In a window regulator, a steel plate that carries the glass slides under a hook on a plastic slider. This part stops it sliding back out. Heights are from the plate's underside.

- Plate: 1.9 mm thick, with a window 20 mm wide.
- The space to fill lies in that window, between the hook's back and a lug bent up from the plate: 3.4 mm along the direction of sliding.
- The lug is 16 mm wide and 7.5 mm high; its flat face starts at 3.5 mm.
- The hook's back reaches up to 6 mm, and is about 12 mm wide where it faces the lug's flat.
- The slider's deck lies 5.3 mm below the plate.
- When the motor pulls down on stuck glass, 175 N passes from hook to lug through this part.
- Pushed in by hand from above, and must not shake out.
- Wet, -40 to +85 °C.
- 100,000 a year.

The load is pure squeezing: the hook's back and the lug's flat face overlap by about 12 × 2.5 mm, and 175 N over that is 6 MPa. Any moulding plastic would bear that, so the snap decides the material. Acetal springs back well and hardly swells in the wet.

The key is a flat moulding 3.2 mm thick, which leaves 0.1 mm at each face. A solid middle 15 mm wide stands on the slider's deck, so it can't be pushed too far. On each side hangs a leg 1.2 mm thick with a barb that snaps 0.5 mm under the plate's edge. The barb sits 6 mm below the leg's root, so passing the window strains it by 3 × 1.2 × 0.5 / (2 × 6²) = 2.5%, acceptable for a part that is fitted once. The barbs slope below to lead in and are flat on top, so they don't let go. Apart from a chamfer at the foot, all the detail is in the outline, so the mould simply parts through the middle of the thickness.

The model, in FreeCAD:

```python
"""Plate key. y up from the plate's underside, z through the key."""

import FreeCAD as App
import Part
from FreeCAD import Vector

DECK_H = 12.2
DECK_T = 3
PLATE_H = 20.5
PLATE_PLAY = 0.1
KEY_T, KEY_LEG, KEY_BARB, CATCH_PLAY = 3.2, 1.2, 0.5, 0.15  # a key behind the hook fills the window and snaps under the plate
WINDOW_W = 20
PEG_LUG_H = 7.5

side, foot, top = WINDOW_W / 2 - PLATE_PLAY, DECK_H + DECK_T - PLATE_H, PEG_LUG_H
body, barb = side - 2 * KEY_LEG, WINDOW_W / 2 + KEY_BARB
half = [(body, foot), (body, top - 2), (side - KEY_LEG, top - 2), (side - KEY_LEG, -3), (side - 0.4, -3), (barb, -0.5), (barb, -CATCH_PLAY),
        (side, -CATCH_PLAY), (side, top - 1), (side - 1, top)]
outline = half + [(-x, y) for x, y in reversed(half)]
points = [Vector(x, y, -KEY_T / 2) for x, y in outline + outline[:1]]
key = Part.Face(Part.makePolygon(points)).extrude(Vector(0, 0, KEY_T))

# the two long edges of the foot
foot_edges = [e for e in key.Edges
              if all(abs(v.Y - foot) < 1e-5 for v in e.Vertexes) and e.Length > KEY_T + 1e-5]
key = key.makeChamfer(0.8, foot_edges)

result = key
Part.show(result)
```
